A wide chest of drawers needs a support under the middle of its front. Heights are from the floor.

The chest offers a flat seat, 140 x 76 mm, facing down at 178 mm. A vertical round socket, 25 mm across, runs from its middle up to 218 mm, where nothing may stand proud. At the floor goes a bought levelling glide: a pad 25 mm across and 5 mm high, with an M6 x 20 stud. It screws into an insert 10 mm across and 25 mm long, which wants an 8.5 mm hole, 28 mm deep.

The support carries up to 1,500 N downward and may be kicked sideways with 200 N at its lower end. It stands in shadow, on floors that get mopped. 2,000 a year.

The kick decides this part. I turn it in maple, in one piece with its tenon, and paint it against wet mops.

The body is 173 mm long, which with the 5 mm pad reaches the seat. The tenon is 24.9 mm across, for glue room, and 39 mm long, so it stops 1 mm below the top of the socket. A 200 N kick gives 200 × 173 = 34,600 N·mm at the shoulder, or 23 MPa in the tenon, well below maple's strength. The socket sees about 6 MPa at its ends.

The body tapers from 44 mm at the seat to 28 mm near the floor. The wide shoulder spreads 1,500 N over about 1,030 mm², or 1.5 MPa. The narrow end still leaves 7 to 10 mm of wood round the insert. It is hardly seen, so it has no ornament.

CAD program (CadQuery, mm):

```python
"""Centre foot. z = 0 is its lower end, which stands 5 mm above the floor on the glide's pad."""

import cadquery as cq

LEG_TOE_R = 14
FOOT_TOP_R, FOOT_TENON_D = 22, 25  # the centre foot's tenon goes through a block into the lowest rail
LEVELLER_H = 5
INSERT_HOLE = 8.5
INSERT_HOLE_DEPTH = 28
END_RAIL_Z = 178
PLAY = 0.2
RAIL_T = 18
FIRST_LEVEL = 218
UNDER_H = FIRST_LEVEL - RAIL_T - END_RAIL_Z  # height of the block, under the lowest rail
FOOT_H, FOOT_TENON_L = END_RAIL_Z - LEVELLER_H, UNDER_H + RAIL_T - 1

r = (FOOT_TENON_D - PLAY / 2) / 2
top = FOOT_H + FOOT_TENON_L

foot = (
    cq.Workplane("XZ")
    .moveTo(0, 0)
    .lineTo(LEG_TOE_R - 2, 0)
    .tangentArcPoint((LEG_TOE_R, 2), relative=False)
    .lineTo(FOOT_TOP_R, FOOT_H)
    .lineTo(r, FOOT_H)
    .lineTo(r, top - 1)
    .lineTo(r - 1, top)
    .lineTo(0, top)
    .close()
    .revolve(360, (0, 0, 0), (0, 1, 0))
    .faces("<Z")
    .workplane()
    .hole(INSERT_HOLE, INSERT_HOLE_DEPTH)
)

result = foot
```
